- Upper half of a toy's gear case; a child fits the motor from below without tools.
- Datum: shaft axis on the seam; x to the nose, z up.
- Lower half: rim from x = -14.5 to 20.5, up to 10 mm each side. Its pins, 1.5 mm across and 2 mm long, rise at x = 13.5, y = ±6.6 and x = -11.1, y = ±3.9. Its post under the shaft, at x = 14.7 to 15.9, ends at z = -0.65.
- Motor: 6 mm across, x = -3.5 to 8.5, axis at z = 5.8.
- Output shaft: 1.2 mm. The gear's hub on it ends at x = 14.5 and thrusts forward with up to 10 N.
- Also turning: the gear, 9.3 mm across, x = 11 to 12.2; the motor's pinion, 4 mm across, x = 8.9 to 13.9; and the drive hub on the shaft, whose 3.8 mm boss reaches in through the nose to x = 16.1.
- Contact springs: 4 mm across, x = -9.4 to -0.4, y = ±6.6, z = 0; reached by wires from outside.
- A tail fin's clip, 4 mm wide, grips a 3 mm round at x = -9.1, z = 5.8.
- A hand may lean on top with 15 N.
- 200,000 a year.

The motor must go in by thumb and stay up while the case is still open. It lies in a round cradle between end stops. A finger stands free in each cradle wall, with a lip 2.8 mm from the centre line. The can's radius is 3 mm, so each finger gives 0.2 mm and then holds it in its seat.

The shaft lies in a forked post at x = 14.7 to 15.9 and a notch in the tail wall, both with 0.1 mm of play. The gear's hub thrusts on that post, so two gussets tie it to the nose wall.

I mould it in ABS with 1.1 mm walls, parted on the seam. Left solid, the tail would be up to about 4 mm thick on both sides of the fin's pocket, and would sink and cool slowly. So would the two front pin bosses, about 3.5 mm thick above their sockets. A core from the seam therefore hollows each side of the tail from x = -9.2 to -7.6, beside and above the spring, which the rib in front of the hollow and the wall behind it still carry. The fin's bar ends in the pocket's 1.1 mm walls, since longer ends would block that core. Over the four pin sockets a core from the seam finds no room: there a notch in the skin, open upward, leaves 1.1 mm over the socket and toward the room inside. Behind the tail's sockets it goes deeper, to 1.1 mm above the seam. Some spots stay thicker: the bar itself, 3 mm for the clip; the rib at each spring's front end, 2.2 mm, since it is both seat and stop; and corners in the tail, about 2 mm. The skin may sink slightly there. Slots in the roof let the mould reach the finger lips, and a pocket does the same for the fin's bar, so there are no slides. Side slits open the spring pockets to the wires. Four sockets take the pins on narrow lands, 0.06 mm tight, since they are pressed once.

The model, in CadQuery:

```python
"""Gearbox top."""

import cadquery as cq
from math import radians, tan

WALL = 1.1
DRAFT = 1
PEG, LEAD_IN = 3.0, 0.3  # the bar that the fin's clip rides on
GUIDE = 0.06
PIN_FIT = (0.06, 0.2, 0.25)
CLIP_W = 4.0
CLIP_SLOT = CLIP_W + 0.3
PIN_D, PIN_L, PIN_BOSS, PIN_GRIP = 1.5, 2.0, 3.5, 0.9  # the lower half's pins, which close the case
SIDES = (1, -1)
MODULE = 0.4
PINION_TEETH = 7
GEAR_TEETH = 22
MOTOR_Z = MODULE * (PINION_TEETH + GEAR_TEETH) / 2
MOTOR_D = 6.0
MOTOR_L = 12.0
MOTOR_X = 8.5
SHAFT_SEAT = 1.3
SPRING_D = 4.0
SPRING_L = 9.0
SPRING_PLAY, SPRING_RAMP = 0.03, (0.3, 0.9)  # a ramp's set-back and depth
EGG = [(21, 5.1, 5.0, 4.8), (17.3, 7.4, 7.6, 6.3), (14, 8.7, 9.1, 7.0), (8, 10, 10.3, 7.5), (2, 9.7, 10.4, 7.5),
       (-4, 8.3, 10, 7.1), (-10.5, 6.2, 7.7, 5.7), (-15, 3.7, 4.7, 4.0)]  # x, half width, height, depth
NOSE_X, TAIL_X, NOSE_HOLE = 20.5, -14.5, 4.8
TERMINAL_X, TERMINAL_Y, LEAD_Y, EAR_X, EAR_R = -9.4, 6.6, 5.1, (-10.6, 3.0), 3.1
SLIT_X, SLIT_Y = (-6.5, -3.7), 4.6
BEARING_X, BEARING_W, GUSSET_Y = (14.7, 15.9), 4.4, (2.5, 3.7)
CASE_PINS = [(13.5, 6.6), (-11.1, 3.9)]
CRADLE_Z, CRADLE_Y, CRADLE_STOP, CRADLE_R = 3.6, 4.1, 2.3, MOTOR_D / 2 + 0.02
FINGER_X, FINGER_GAP = (2.0, 6.4), 1.0  # a finger stands free in each wall of the cradle
FINGER_LIP = [(CRADLE_R, CRADLE_Z), (2.8, 4.5), (2.8, 4.85), (CRADLE_R, 5.35)]  # y and z: ramp, throat and the slope that lifts the can
VENT_X, VENT_Y = (-2.3, 9.9), 0.8
COCKPIT_X, COCKPIT_D, COCKPIT_FLOOR, COCKPIT_HOLE = 15.3, 7.2, 5.0, (16.2, 18.2, 1.3)
FIN_BAR, FIN_BAR_L, FIN_POCKET = (-9.1, 5.8), 6.4, (-13.0, -5.8)
PIN_ROOF = PIN_L + 0.2 + WALL  # top of the wall over a pin's socket
TAIL_HOLLOW = (-9.2, -7.6, 3.3)  # x range and inner face of the hollow beside each spring
TAIL_NOTCH = [(-10.3, PIN_ROOF), (-12.85, WALL)]  # front end and floor: over the pin's socket, and deeper behind it


def block(x0, x1, y0, y1, z0, z1, r=0, draft=DRAFT):
    """A pad or pocket with these sizes at z0, narrowing toward z1 by the draft."""
    outlines = []
    for z, less in ((z0, 0), (z1, abs(z1 - z0) * tan(radians(draft)))):
        size = abs(x1 - x0) - 2 * less, abs(y1 - y0) - 2 * less
        outline = cq.Workplane("XY", origin=((x0 + x1) / 2, (y0 + y1) / 2, z)).rect(*size).val()
        outlines.append(outline.fillet2D(r - less, outline.Vertices()) if r else outline)
    return cq.Workplane(obj=cq.Solid.makeLoft(outlines, True))


def turned(profile, start, way):
    """A round feature: (radius, distance) points, revolved about a line."""
    part = (
        cq.Workplane("XZ")
        .polyline([(0, profile[0][1]), *profile, (0, profile[-1][1])])
        .close()
        .revolve(360, (0, 0, 0), (0, 1, 0))
    )
    return cq.Workplane(obj=part.val().moved(cq.Plane(start, normal=way).location))


def rod(start, end, d, draft=0):
    way = cq.Vector(end) - cq.Vector(start)
    return turned([(d / 2, 0), (d / 2 - way.Length * tan(radians(draft)), way.Length)], start, way)


def socket(mouth, d, depth, grip, fit, turn=0):
    """The socket for a peg of diameter d: three lands guide it, and from the depth grip on they grip it; between them the wall stands clear."""
    tight, relief, land = fit
    clear, taper = (d + relief) / 2, depth * tan(radians(0.55))
    guide = [((d + GUIDE) / 2, LEAD_IN), ((d + GUIDE) / 2, grip - LEAD_IN)]
    bore = [((d - tight) / 2, grip), ((d - tight) / 2, depth)]
    lands = cq.Workplane("XY").polarArray(d / 2, turn, 360, 3).box(d / 2, land, 3 * depth, combine=False)
    return (
        turned([(clear + taper / 2, 0), (clear - taper / 2, depth)], (0, 0, 0), (0, 0, 1))
        .cut(lands)
        .union(turned([(clear + 0.15, 0), *guide, *bore], (0, 0, 0), (0, 0, 1)))
        .translate(mouth)
    )


def egg(side, inset=0.0):
    """The gearbox's skin above (1) or below (-1) the seam, with the ears over the terminals; inset gives the room inside."""
    sections = [
        cq.Workplane("YZ", origin=(x, 0, -side * 0.5))
        .ellipse(half_width - inset, (height if side > 0 else depth) + 0.5 - inset)
        .val()
        for x, half_width, height, depth in EGG
    ]
    skin = cq.Workplane(obj=cq.Solid.makeLoft(sections))
    if inset < WALL:
        ears = (
            cq.Workplane("YZ", origin=(EAR_X[0] + inset, 0, -side * 0.2))
            .slot2D(2 * (TERMINAL_Y + EAR_R - inset), 2 * (EAR_R + 0.2 - inset))
            .extrude(EAR_X[1] - EAR_X[0] - inset)
            .edges("<X")
            .fillet(0.8)
        )
        skin = skin.union(ears)
    return skin.intersect(block(TAIL_X + inset, NOSE_X - inset, -15, 15, 0, side * 12))


def terminal_slits(side):
    """The slits through which the jumpers reach the springs."""
    return [block(*SLIT_X, s * SLIT_Y, s * 14, 0, side * 12, 0.6, -DRAFT) for s in SIDES]


def spring_ramps(x, y, z, side):
    """The lead-in at both ends of the pocket for a spring that starts at x; the pocket opens at height z, and lies toward side."""
    (back, depth), x0, x1, half = SPRING_RAMP, x - SPRING_PLAY, x + SPRING_L + SPRING_PLAY, SPRING_D / 2 - LEAD_IN
    return (
        cq.Workplane("XZ", origin=(0, y + half, 0))
        .polyline([(x0 - back, z), (x1 + back, z), (x1, z + side * depth), (x0, z + side * depth)])
        .close()
        .extrude(2 * half)
    )


def half_shell(side, *ribs):
    """What both halves share: wall, bearing post, pin bosses, spring pockets and the openings for the shaft."""
    room = egg(side, WALL)
    for rib in ribs:
        room = room.cut(rib)
    for s in SIDES:
        x, y = CASE_PINS[0]
        saddle = TERMINAL_X + SPRING_L
        room = (
            room
            .cut(block(x - PIN_BOSS / 2, x + PIN_BOSS / 2, s * (y - PIN_BOSS / 2), s * 12, 0, side * 12, 1.6, -DRAFT))
            .cut(block(TAIL_X, SLIT_X[0] + 0.5, s * (CLIP_SLOT / 2 - 0.1), s * 12, 0, side * 12, 0, -0.6))
            .cut(block(saddle - 1, saddle + WALL + 0.1, s * 3.6, s * 12, 0, side * 12, 0, -0.6))
        )
    shell = egg(side).cut(room)
    for s in SIDES:
        y = s * TERMINAL_Y
        shell = (
            shell
            .cut(rod((TERMINAL_X - SPRING_PLAY, y, 0), (TERMINAL_X + SPRING_L + SPRING_PLAY, y, 0), SPRING_D + 0.15))
            .cut(spring_ramps(TERMINAL_X, y, 0, side))
            .cut(rod((TERMINAL_X + SPRING_L, s * LEAD_Y, 0), (TERMINAL_X + SPRING_L + 2, s * LEAD_Y, 0), 1))  # way for the motor lead
        )
    for slit in terminal_slits(side):
        shell = shell.cut(slit)
    return (
        shell
        .cut(rod((NOSE_X - 2, 0, 0), (NOSE_X + 1, 0, 0), NOSE_HOLE))
        .cut(rod((TAIL_X - 1, 0, 0), (TAIL_X + 2, 0, 0), SHAFT_SEAT))
    )


def bearing_post(start, side):
    """The front bearing's post, which also takes the thrust of the gear's hub: two gussets tie it to the nose wall."""
    post = block(*BEARING_X, -GUSSET_Y[1], GUSSET_Y[1], start, side * 12, 0, -0.6)
    for s in SIDES:
        post = post.union(block(BEARING_X[0], NOSE_X, s * GUSSET_Y[0], s * GUSSET_Y[1], start, side * 12, 0, -0.6))
    return post


def fin_pocket(z):
    """The pocket for the fin's clip, from its bar toward height z."""
    return block(*FIN_POCKET, -CLIP_SLOT / 2 + 0.05, CLIP_SLOT / 2 - 0.05, FIN_BAR[1], z, 0, -DRAFT)


def top_openings():
    """The two slots over the motor's catches, and the pocket that takes the fin."""
    slots = [block(*VENT_X, s * VENT_Y, s * CRADLE_R, MOTOR_Z, 12, 0, -2) for s in SIDES]
    return [*slots, fin_pocket(12)]


def tail_hollow(s):
    """The hollow between fin pocket and skin, cored from the seam beside and above the spring."""
    x0, x1, y = TAIL_HOLLOW
    return egg(1, WALL).intersect(block(x0, x1, s * y, s * 12, 0, 12))


def skin_notches():
    """The notches over the pin sockets, open upward, which keep bosses and tail from being solid."""
    (x, y), half = CASE_PINS[0], PIN_BOSS / 2 - WALL
    front = [block(x - half, x + half, s * (y - half), s * 12, PIN_ROOF, 12, 0.5, -DRAFT) for s in SIDES]
    tail = [block(TAIL_X - 1, end, s * TAIL_HOLLOW[2], s * 12, z, 12, 0, -DRAFT) for end, z in TAIL_NOTCH for s in SIDES]
    return [*front, *tail]


def cockpit():
    """The round recess in the nose, less the bar across it."""
    recess = rod((COCKPIT_X, 0, COCKPIT_FLOOR), (COCKPIT_X, 0, 12), COCKPIT_D, -DRAFT)
    return recess.cut(block(BEARING_X[0] - 0.2, BEARING_X[1] + 0.2, -6, 6, COCKPIT_FLOOR, 12))


rear, r = MOTOR_X - MOTOR_L, CRADLE_R
cradle = block(rear - WALL, MOTOR_X + WALL, -CRADLE_Y, CRADLE_Y, CRADLE_Z, 12, 0, -0.6)
for x in (FINGER_X[0] - FINGER_GAP, FINGER_X[1]):
    for s in SIDES:
        cradle = cradle.cut(block(x, x + FINGER_GAP, s * 2, s * 6, CRADLE_Z, 12, 0, 0.6))
for s in SIDES:  # walls behind the slits
    cradle = cradle.union(block(SLIT_X[0], SLIT_X[1] - 0.7, s * (SLIT_Y - WALL), s * (SLIT_Y + 0.4), CRADLE_Z, 12, 0, -0.6))
floor = block(BEARING_X[0] + 0.2, NOSE_X, -6, 6, COCKPIT_FLOOR - WALL, 12, 0, -0.6)

# The motor snaps past the lips of two fingers, which hold it up in its round seat, between end stops; the teeth push it the same way.
top = (
    half_shell(1, cradle, bearing_post(0, 1), floor)
    .cut(rod((rear - 0.05, 0, MOTOR_Z), (MOTOR_X + 0.05, 0, MOTOR_Z), 2 * r))
    .cut(block(rear - 0.05, MOTOR_X + 0.05, -r, r, MOTOR_Z, CRADLE_Z - 0.1, 0, 0))
    .cut(rod((rear - 1.5, 0, MOTOR_Z), (MOTOR_X + 1.5, 0, MOTOR_Z), 2 * CRADLE_STOP))
    .cut(block(rear - 1.5, MOTOR_X + 1.5, -CRADLE_STOP, CRADLE_STOP, MOTOR_Z, CRADLE_Z - 0.1, 0, 0))
)
for opening in [*top_openings(), fin_pocket(0), *[tail_hollow(s) for s in SIDES], *skin_notches()]:
    top = top.cut(opening)

lip = (
    cq.Workplane("YZ", origin=(FINGER_X[0] + 0.2, 0, 0))
    .polyline(FINGER_LIP)
    .close()
    .extrude(FINGER_X[1] - FINGER_X[0] - 0.4)
)
top = top.union(lip).union(lip.mirror("XZ"))

x0, x1, y = COCKPIT_HOLE
top = top.cut(cockpit()).cut(block(x0, x1, -y, y, 3, 8, 0, 0))

fin_bar = (
    cq.Workplane("XZ", origin=(FIN_BAR[0], FIN_BAR_L / 2, FIN_BAR[1]))
    .circle(PEG / 2)
    .extrude(FIN_BAR_L)
    .edges("%CIRCLE")
    .fillet(PEG / 2 - LEAD_IN)
)
top = top.union(fin_bar)  # its ends lie in the pocket's walls, clear of the hollows

# Forked front bearing.
top = (
    top
    .union(block(*BEARING_X, -BEARING_W / 2, BEARING_W / 2, 0, -SHAFT_SEAT / 2, 0, 0))
    .cut(rod((BEARING_X[0] - 1, 0, 0), (BEARING_X[1] + 1, 0, 0), SHAFT_SEAT))
    .cut(block(BEARING_X[0] - 1, BEARING_X[1] + 1, -SHAFT_SEAT / 2, SHAFT_SEAT / 2, 0, -1, 0, 0))
)
for x, y in CASE_PINS:
    for s in SIDES:
        top = top.cut(socket((x, s * y, 0), PIN_D, PIN_L + 0.2, PIN_GRIP, PIN_FIT, turn=-s * 90))

result = top
```
